We need a removable panel that closes the right flank of a mower's equipment bay against what the track throws. Datum: x rearward from the front bulkhead's rear face, y outward from the frame rail's outer face, z up from the rail's bottom.

- Rail: 63.5 mm high, M6 threads at x 334, 534 and 714, z 42.5.
- Floor top: z 65.8, its edge at y 0.
- Standing out from the rail: a post at x 103 to 141, a bracket at x 400 to 464 and up to z 63.5, round bosses at x 76 to 98 and x 473 to 495.
- Rear end: a plate facing forward at x 753.8, with an M6 thread at y 16, z 42.5.
- Cover skirt: inner face at y 57.5, lower edge at z 167.5 from x 210 rearward and lower ahead of that; M6 screws enter from outside at x 370 and 570, z 182.5.
- The track runs from y 65 outward.
- Wet, muddy; 150 a year.

Rail and skirt are 57.5 mm apart sideways, so the panel is mostly a slope, about 29 degrees from upright, from floor level to the skirt. It stays 7.5 mm inside the track. I use 1.52 mm DC01, laser cut and folded in one piece. Bare, it would rust here, so it is powder coated once its nuts are in, with their threads plugged.

Above the slope, from x 210 rearward, an upright lip 33 mm high lies behind the skirt. Nobody can reach a nut there, so its two 8.7 mm holes take clinch nuts. Below, the sheet hangs against the rail for three screws, but only where the rail is free. One band starts at x 145 and ends at 396, the next starts at 500. That clears the post and the bracket by 4 mm and the rear boss by 5 mm. Where there is no band, from x 0 to 145 and from 396 to 500, the sheet alone does not close the bay: its lower edge stands 1.3 mm off the floor's edge, and wet mud would get through. So I close both slits with a 5 mm bead of elastic sealant, laid from inside before the cover goes on and run 10 mm past the ends of the bands. A dab closes the same gap at x 750 to 754, where the rear band stops short of the end plate for the tab's bend. The sealant is cut when the panel comes off, and laid afresh when the panel goes back.

A tab at the rear turns outward across the end plate and takes the fourth frame screw. The frame screws pass through 6.6 mm holes and come out with a hand key. The skirt's two screws and the cover must come off first, for the panel only lifts out upward.

CAD program (build123d, mm):

```python
"""Right hull side. x runs rearward from the idler axle, y outward from the machine's middle, z up from the ground;
the brief's datum lies at (29.9, 385, 304.5)."""

import math
from build123d import *

GA16 = 1.52
GA14 = 1.9
GA13 = 2.28
PLATE_6 = 6.35
TUBE_DEEP = 63.5
CLEAR = {3: 3.4, 4: 4.5, 5: 5.5, 6: 6.6, 8: 9, 10: 11, 12: 13.5, 16: 17.5}  # clearance holes, ISO 273
CLINCH = {4: (5.4, 7.9, 2), 6: (8.7, 11, 4)}  # self-clinching nuts: hole, body, height
DRIVE_Y = 413
RAIL_Y = 385
FLOOR_Z = 368
RAIL_Z = FLOOR_Z - TUBE_DEEP
DRIVE_PLATE = ((790, RAIL_Z), (1002, RAIL_Z), (1048, FLOOR_Z), (1048, 500), (1015, 535), (790, 535))
STEP_X = DRIVE_PLATE[0][0] - PLATE_6
FLOOR_TOP = FLOOR_Z + GA13
FRONT_WALL_X = 28
HULL_KNEE_Z, HULL_TOP_Z, HULL_LIP_X = 470, 503, 240
HULL_BANDS = ((175, 426), (530, STEP_X))  # where there is none, a 5 mm bead of sealant closes the slit along the floor's edge
HULL_SCREW_X, HULL_SCREW_Z, TAB_SCREW_Y = (364, 564, 744), 347, 401
COVER_Y = 444
SEAM_GAP = 0.25
SKIRT_SCREWS = ((400, 487), (600, 487))


def sin(a):
    return math.sin(math.radians(a))


def cos(a):
    return math.cos(math.radians(a))


def tan(a):
    return math.tan(math.radians(a))


def across(x, y, z, side, turn=0):
    """A place whose z points outward on that side; its x is turned up from rearward."""
    return Location(Plane((x, side * y, z), x_dir=(cos(turn), 0, sin(turn)), z_dir=(0, side, 0)))


COVER_IN = COVER_Y - GA16


def bore(d, places, depth=200):
    """Holes along the z of each place, as deep each way."""
    with Locations(*places):
        Cylinder(d / 2, 2 * depth, mode=Mode.SUBTRACT)


def folded(facets, bends, t, r, seams=(), relief=0):
    """Bent sheet. facets: the corners of each flat face, as if the bends were sharp; the metal lies behind the first,
    whose corners run anticlockwise. bends: pairs of facets, parent first. seams: pairs that meet at an open corner."""
    corners = {name: [Vector(p) for p in points] for name, points in facets.items()}
    normal = {name: sum((p.cross(q) for p, q in zip(ps, ps[1:] + ps[:1])), Vector()).normalized() for name, ps in corners.items()}

    def crease(a, b):
        axis = normal[a].cross(normal[b]).normalized()
        at = min(corners[b], key=lambda p: abs((p - corners[a][0]).dot(normal[a])))
        ways = [normal[k].cross(axis) for k in (a, b)]
        ways = [w if sum((p - at).dot(w) for p in corners[k]) > 0 else -w for k, w in zip((a, b), ways)]
        return axis, at, ways, 180 - ways[0].get_angle(ways[1])

    trims, folds = [], []
    for a, b in bends:
        axis, at, ways, angle = crease(a, b)
        if axis.cross(ways[0]).dot(normal[a]) * axis.cross(ways[1]).dot(normal[b]) > 0:
            normal[b] = -normal[b]
        radius = -(r + t) if ways[1].dot(normal[a]) < 0 else r
        starts = [at + w * abs(radius) * tan(angle / 2) for w in ways]
        trims += zip((a, b), starts, ways)
        folds.append((a, b, axis, starts, ways, angle, radius))
    for a, b in seams:
        _, at, ways, angle = crease(a, b)
        trims += [(k, at + w * (t * tan(angle / 2) + SEAM_GAP), w) for k, w in zip((a, b), ways)]
    for name, start, way in trims:
        kept = []
        for p, q in zip(corners[name], corners[name][1:] + corners[name][:1]):
            dp, dq = (p - start).dot(way), (q - start).dot(way)
            kept += [p] * (dp >= 0) + ([p + (q - p) * (dp / (dp - dq))] if dp * dq < 0 else [])
        corners[name] = kept
    solids = [Solid.extrude(Face(Wire.make_polygon(ps)), normal[name] * -t) for name, ps in corners.items()]
    for a, b, axis, starts, ways, angle, radius in folds:
        spans = [[(p - s).dot(axis) for p in corners[k] if abs((p - s).dot(w)) < 1e-6] for k, s, w in zip((a, b), starts, ways)]
        p, q = (starts[0] + axis * v for v in (max(map(min, spans)) + relief, min(map(max, spans)) - relief))
        edge = Face(Wire.make_polygon([p, q, q - normal[a] * t, p - normal[a] * t]))
        solids.append(Solid.revolve(edge, angle, Axis(p + normal[a] * radius, normal[a].cross(normal[b]))))
    add(solids[0].fuse(*solids[1:]).clean())


y, knee, front, tab = RAIL_Y + GA16, FLOOR_TOP, FRONT_WALL_X + GA14, STEP_X - GA16
facets = {"slope": [(front, y, knee), (front, COVER_IN, HULL_KNEE_Z), (STEP_X, COVER_IN, HULL_KNEE_Z), (STEP_X, y, knee)],
          "lip": [(HULL_LIP_X, COVER_IN, HULL_KNEE_Z), (HULL_LIP_X, COVER_IN, HULL_TOP_Z), (STEP_X, COVER_IN, HULL_TOP_Z), (STEP_X, COVER_IN, HULL_KNEE_Z)],
          "tab": [(tab, y, RAIL_Z), (tab, y, knee - 8), (tab, DRIVE_Y - 1, knee - 8), (tab, DRIVE_Y - 1, RAIL_Z)]}
for name, (x0, x1) in zip(("front band", "rear band"), HULL_BANDS):
    facets[name] = [(x0, y, RAIL_Z), (x0, y, knee), (min(x1, tab), y, knee), (min(x1, tab), y, RAIL_Z)]
with BuildPart() as side:
    folded(facets, [("slope", "lip"), ("slope", "front band"), ("slope", "rear band"), ("rear band", "tab")], GA16, 2)
    bore(CLEAR[6], [across(x, y, HULL_SCREW_Z, 1) for x in HULL_SCREW_X] + [Location((tab, TAB_SCREW_Y, HULL_SCREW_Z), (0, 90, 0))], 4)
    bore(CLINCH[6][0], [across(x, COVER_IN, z, 1) for x, z in SKIRT_SCREWS], 4)

result = side.part
```
